This part joins a mower's blade disc to the engine's vertical crankshaft. Heights are measured upward from the disc's upper face.

- Crankshaft: 25 mm with an 8 mm parallel key; it ends at 3 mm. A 3/8-24 bolt in its end, with a washer of 36 x 3 mm, holds everything on.
- A belt pulley on the same shaft has its lower face at 34 mm and must be clamped by that bolt too.
- Disc: 4 mm thick, centre hole 38.3 mm, four 9 mm holes for M8 bolts on a 31 mm radius.
- A fixed belt cover has its lower face at 18.5 mm, with a 50 mm opening round the shaft.
- 12 N m at 3,200 rpm, with shocks when a blade strikes a stump.
- The disc should come off without disturbing the pulley.
- Wet clippings; 1,000 a year.

The hub is also the spacer that carries the bolt's clamp force up to the pulley, so its body is 34 mm long. It is 44 mm in diameter and passes the cover's opening with 3 mm all round. Above the keyway 6.2 mm of wall remains.

Below the cover it widens to a flange of 80 x 8 mm with four M8 threads, one diameter deep. With about 16 kN in each bolt, friction carries 4 x 16,000 x 0.15 x 0.031 = 298 N m, so the bolts see no shear below that torque.

A 38 mm spigot, 3 mm long, centres the disc. The end washer bears on the spigot and is small enough to pass through the disc's hole, so the disc comes off while hub and pulley stay clamped. I turn the hub from C45 in line with its bore, then broach the keyway and tap the holes in a jig.

CAD program (OpenSCAD, mm):

```openscad
// Cutter hub.

$fn = 180;

CRANK_D = 25;
CRANK_KEY = 8;
CARRIER_BOLTS = [for (a = [45, 135, 225, 315]) [31 * cos(a), 31 * sin(a)]];
CUTTER_HUB_L = 34;
CUTTER_HUB_D = 44;
CUTTER_FLANGE_D = 80;
CUTTER_FLANGE_T = 8;
SPIGOT_D = 38;
SPIGOT_L = 3;
eps = 0.01;

// From the axis to the keyway's floor in a hub, DIN 6885.
function keyway_depth(bore, key) = bore / 2 + (key == 5 ? 2.3 : 3.3);

// A through bore with lead-in chamfers and a keyway toward +x.
module keyed_bore(bore, key, bottom, top) {
    r = bore / 2;
    rotate_extrude()
        polygon([
            [0, bottom - eps], [r + 0.6, bottom - eps], [r + 0.6, bottom], [r, bottom + 0.6],
            [r, top - 0.6], [r + 0.6, top], [r + 0.6, top + eps], [0, top + eps]
        ]);
    translate([0, -key / 2, bottom - eps])
        cube([keyway_depth(bore, key), key, top - bottom + 2 * eps]);
}

CUTTER_HUB_SECTION = [
    [SPIGOT_D / 2 - 0.5, -SPIGOT_L],
    [SPIGOT_D / 2, 0.5 - SPIGOT_L],
    [SPIGOT_D / 2, 0],
    [CUTTER_FLANGE_D / 2 - 0.5, 0],
    [CUTTER_FLANGE_D / 2, 0.5],
    [CUTTER_FLANGE_D / 2, CUTTER_FLANGE_T - 0.5],
    [CUTTER_FLANGE_D / 2 - 0.5, CUTTER_FLANGE_T],
    [CUTTER_HUB_D / 2 + 2, CUTTER_FLANGE_T],
    [CUTTER_HUB_D / 2, CUTTER_FLANGE_T + 2],
    [CUTTER_HUB_D / 2, CUTTER_HUB_L - 0.5],
    [CUTTER_HUB_D / 2 - 0.5, CUTTER_HUB_L]
];

difference() {
    rotate_extrude()
        polygon(concat([[0, -SPIGOT_L]], CUTTER_HUB_SECTION, [[0, CUTTER_HUB_L]]));
    keyed_bore(CRANK_D, CRANK_KEY, -SPIGOT_L, CUTTER_HUB_L);
    for (p = CARRIER_BOLTS)
        translate([p[0], p[1], -eps])
            cylinder(d = 8, h = CUTTER_FLANGE_T + 2 * eps);
}
```
